The last joint of an indoor robot arm has a plastic cap on an aluminium housing, and this piece closes the seam against dust. Both rims are flat and round about one axis. The housing's runs from 73 to 81 mm diameter, the cap's from 76.2 to 81.2. The cap's top is 2 mm thick under a dish of 60 mm diameter and 3.5 mm outside it, and its three screws pull it on to pillars inside, which fix the gap between the rims at 0.8 mm. There is no pressure or liquid. The cap comes off for service, and the seal shouldn't fall out or show beyond the housing. We build 150 arms a year.

A flat ring in a fixed gap only has to be thicker than the gap, and soft enough for the cap. Solid EPDM sheet of 1 mm, squeezed by 0.2 mm, or a fifth, would follow small errors in the rims, but it is too stiff for this cap: at 60 Shore A it takes about 1 N/mm², or some 500 N on the 510 mm² under the cap's rim, and the plastic bows instead. Fully squeezed, it would also bulge about 0.3 mm outward, to the housing's edge. So I choose soft closed-cell EPDM sponge, 1.5 mm thick. Squeezed to 0.8 mm, that takes about 0.15 N/mm², or under 80 N, and closes into its own cells.

The ring is 80.4 mm outside, so it stays 0.3 mm inside the housing's edge and out of sight. Inside it is 74 mm. It lies wholly on the housing's rim, where it is bonded so that it stays put when the cap comes off, and overlaps the cap's rim by about 2 mm all round.

At 150 a year it is cut by laser from sheet, with no mould or punch to pay for.

The model, in CadQuery:

```python
"""Last gasket. Lies on the housing's rim, just inside the outline.."""

import math
import cadquery as cq

GASKET_SHEET = 1.5  # soft closed-cell EPDM sponge, at its free thickness; the cap squeezes it to 0.8
GATE_LAND = 0.6  # the outer strip that a gasket leaves free for the mould's gate under a slanted cap's rim; this rim has no slant, so it isn't used here
LAST = dict(r=40, belly=42, nose=58, top=76, rim=63.5, slant=0, edge=4)


def barrel_r(s, z):
    """The housing's radius: an arc that is fullest a little above the branch."""
    mid, half = (s["top"] - s["edge"] - s["nose"]) / 2, (s["top"] - s["edge"] + s["nose"]) / 2
    bulge = s["belly"] - s["r"]
    radius = (half ** 2 + bulge ** 2) / (2 * bulge)
    return s["belly"] - radius + math.sqrt(radius ** 2 - (z - mid) ** 2)


s = LAST

slant = math.radians(s["slant"])
r, long = barrel_r(s, s["rim"]), 1 / math.cos(slant)
shift = (barrel_r(s, s["rim"] + r * math.tan(slant)) - barrel_r(s, s["rim"] - r * math.tan(slant))) / 2
outer = r - 0.3 - GATE_LAND * bool(s["slant"])

gasket = (
    cq.Workplane("XY", origin=(shift, 0, 0))
    .ellipse(outer * long, outer)
    .ellipse((r - 3.5) * long, r - 3.5)
    .extrude(GASKET_SHEET)
)

result = gasket
```
